- The wrapped wall of a tank on a mobile machine. One tank holds diesel, the other hydraulic oil, at least 75 litres each.
- Datum: the bay wall's face at floor level; x outward, y up.
- A flat back plate, 3 mm thick, lies on the bay wall and closes the tank. Flat ends close its sides.
- The tank stands on the floor, which ends 234 mm from the wall. A hood closes over it, with its inside at (225, 0), (405, 136), (380, 471) and (155, 771).
- Up to 510 mm of length is free along the wall.
- On top, a filler unit with a 49.6 mm neck needs its centre 130 mm from the wall. A drain boss of 21.6 mm must be reachable from outside.
- No pressure but the liquid's own. Vibration, heat, rain.
- 24 a year.

The hood's slanting inside would waste much of a square tank, so the section follows it: out along the floor, up a slope, up the side, in at a slope, and back along the top. It reaches 350 mm out and 560 mm up. At 500 mm long it holds about 87 litres.

All five faces come from one sheet with four bends, so the only long seams are at the back plate and the ends. I use 3 mm S235, laser-cut and bent with a 4.5 mm inside radius. It is easy to weld tight. The liquid presses with only about 5 kPa at the floor, so strength isn't the issue.

The filler hole is 50 mm, in the top. The drain can't go in the floor, which rests on the machine. It goes low in the lower slope instead, 36 mm up, as a 22 mm hole. About 3 litres stay behind.

A hole only 24 mm up would leave less behind, but its plug couldn't be worked properly even with the hood open. The plug's axis would pass only 4.8 mm outside the floor's edge, so a 10 mm hex key would foul the edge, and part of the stream would land on the floor. Here, 20 mm further up the slope, the axis clears the edge by 24.8 mm.

CAD program (CadQuery, mm):

```python
"""Tank shell."""

from math import atan2, cos, degrees, radians, sin
import cadquery as cq


def turned(point, angle, about=(0, 0)):
    """A point turned by this angle about the origin, then shifted by 'about'."""
    c, s = cos(radians(angle)), sin(radians(angle))
    return about[0] + point[0] * c - point[1] * s, about[1] + point[0] * s + point[1] * c


def heading(a, b):
    return degrees(atan2(b[1] - a[1], b[0] - a[0]))


TANK_LENGTH = 500
TANK_WALL = 3
TANK_SECTION = [(TANK_WALL, 0), (190, 0), (350, 120), (350, 430), (250, 560), (TANK_WALL, 560)]
TANK_FILLER, TANK_DRAIN = 130, 0.3  # the drain is far enough up the slope for its plug and key to clear the floor's edge


def bend_radius(wall):
    return 1.5 * wall


def inside_line(points, wall):
    """The line that runs one wall to the left of an open polyline."""
    ways = [heading(a, b) for a, b in zip(points, points[1:])]
    halves = [(a, ((b - a + 180) % 360 - 180) / 2) for a, b in zip(ways[:1] + ways, ways + ways[-1:])]
    return [turned((0, wall / cos(radians(half))), way + half, p) for p, (way, half) in zip(points, halves)]


def block(points, radius):
    """A solid of the tank's length on this section, rounded at all corners but those of its open side."""
    return (
        cq.Workplane("XY")
        .polyline(points)
        .close()
        .extrude(TANK_LENGTH / 2, both=True)
        .edges("|Z and (not <X)")
        .fillet(radius)
    )


def level(y):
    """The plane at height y, seen from below: its x is X and its y is Z."""
    return cq.Plane((0, y, 0), (1, 0, 0), (0, -1, 0))


def facet(a, b, along=0.5):
    """The plane on the right of the edge a to b of a section, with its x along that edge."""
    way = cq.Vector(*b) - cq.Vector(*a)
    return cq.Plane(cq.Vector(*a) + way * along, way, cq.Vector(way.y, -way.x, 0))


def drill(points, d, on, depth):
    """Tools for holes square to a plane, so deep to each side of it."""
    return cq.Workplane(on).pushPoints(points).circle(d / 2).extrude(depth, both=True)


result = (
    block(TANK_SECTION, bend_radius(TANK_WALL) + TANK_WALL)
    .cut(block(inside_line(TANK_SECTION, TANK_WALL), bend_radius(TANK_WALL)))
    .cut(drill([(TANK_FILLER, 0)], 50, level(TANK_SECTION[-1][1]), 10))
    .cut(drill([(0, 0)], 22, facet(*TANK_SECTION[1:3], TANK_DRAIN), 10))
)
```
